A flat link pushes the thumb of a prosthetic hand. This part is the hinge between them.

- The link is 2 mm steel and the thumb 4 mm aluminium, side by side with 0.1 mm between them. Both have 4 mm holes.
- Both are rolled sheet, so their thickness strays by up to 0.15 mm. They must still turn freely.
- The link pushes with up to 350 N when someone forces the hand open.
- The hinge swings some tens of degrees at each grip, 250,000 times in its life.
- It goes in from the link's side. On the thumb's side a DIN 6799 clip of size 3.2, which is 0.6 mm thick, must hold it, so that a workshop can take the thumb off.
- Sweat may get through a torn glove.

The hand sells 800 times a year and has one such hinge.

Sweat and a clip groove point to a turned stainless pin; 303 machines easily.

- The shank is 3.96 mm across, a running fit in both 4 mm holes. The push acts between the two plates' middles, 3.1 mm apart, so bending is at most 350 × 3.1 / 6.1 mm³ = 178 MPa. Shear adds 28. Annealed 303 yields at about 240, so I wouldn't go thinner.
- The sheets and their gap add up to 6.1 mm. From head to groove the pin has 6.35 mm, and these 0.25 mm, with the 0.1 mm gap, cover both sheets' tolerance.
- The groove is 3.2 mm across and 0.65 mm wide for the 0.6 mm clip. Beyond it 1.2 mm of shank stays, so that the groove's edge doesn't break out.
- The head is 6 mm across and 1.5 mm high, with a coned outer edge.

The model, in build123d:

```python
"""Link pin."""

from build123d import *

EDGE = 0.3  # lead-in chamfer
RUN = 0.04  # a running fit, off the shaft
END_PLAY = 0.05
SHEET_PLAY = 0.25  # end play beside rolled sheet, whose thickness strays by 0.15
PLATE_T = 3
PLATE_GAP = 22
NEAR_OUT = -7
NEAR_IN = NEAR_OUT + PLATE_T
FAR_IN = NEAR_IN + PLATE_GAP
FINGER_T, FINGER_SPACING = 4, 16.5
FINGER_Y = [(NEAR_IN + FAR_IN + FINGER_T + side * FINGER_SPACING) / 2 for side in (-1, 1)]  # their far faces
THUMB_T = 4
THUMB_Y = sum(FINGER_Y) / 2  # its far face; the thumb stands midway between the fingers
LINK_T = 2
LINK_Y = THUMB_Y - THUMB_T - 2 * END_PLAY  # its far face
LINK_PIN_D, LINK_PIN_HEAD_D, LINK_PIN_HEAD_H, LINK_PIN_TAIL = 4, 6, 1.5, 1.2
CLIP_BORE = 3.2
CLIP_T = 0.6
LINK_PIN_GRIP = THUMB_Y - LINK_Y + LINK_T + SHEET_PLAY
LINK_PIN_STEPS = [(LINK_PIN_HEAD_D, LINK_PIN_HEAD_H), (LINK_PIN_D - RUN, LINK_PIN_GRIP + CLIP_T + END_PLAY + LINK_PIN_TAIL)]


def contour(steps, bore=False, blind=False, edge=EDGE):
    """(r, z) along a stepped shaft or bore from z = 0, with a chamfer on each corner that stands out."""
    way, points, z = 1 if bore else -1, [], 0
    beyond = [steps[0][0] + 4 * way, *(d for d, _ in steps), 0 if blind else steps[-1][0] + 4 * way]
    for k, (d, step) in enumerate(steps):
        low, high = (max(min(edge, (other - d) * way / 6, step / 4), 0) for other in (beyond[k], beyond[k + 2]))
        points += [(d / 2 + way * low, z), (d / 2, z + low)] if low else [(d / 2, z)]
        z += step
        points += [(d / 2, z - high), (d / 2 + way * high, z)] if high else [(d / 2, z)]
    return points


def half_section(points):
    """What lies between a contour and the z axis, to be revolved."""
    with BuildSketch(Plane.XZ) as sketch:
        Polygon((0, points[0][1]), *points, (0, points[-1][1]), align=None)
    return sketch.sketch


def link_pin_contour():
    return [(LINK_PIN_HEAD_D / 4, 0), (LINK_PIN_HEAD_D / 2, LINK_PIN_HEAD_H / 2), *contour(LINK_PIN_STEPS)[2:]]


with BuildPart() as pin:
    revolve(half_section(link_pin_contour()))
    with BuildSketch(Plane.XY.offset(LINK_PIN_HEAD_H + LINK_PIN_GRIP)):  # groove for the clip
        Circle(LINK_PIN_D)
        Circle(CLIP_BORE / 2, mode=Mode.SUBTRACT)
    extrude(amount=CLIP_T + END_PLAY, mode=Mode.SUBTRACT)

result = pin.part
```
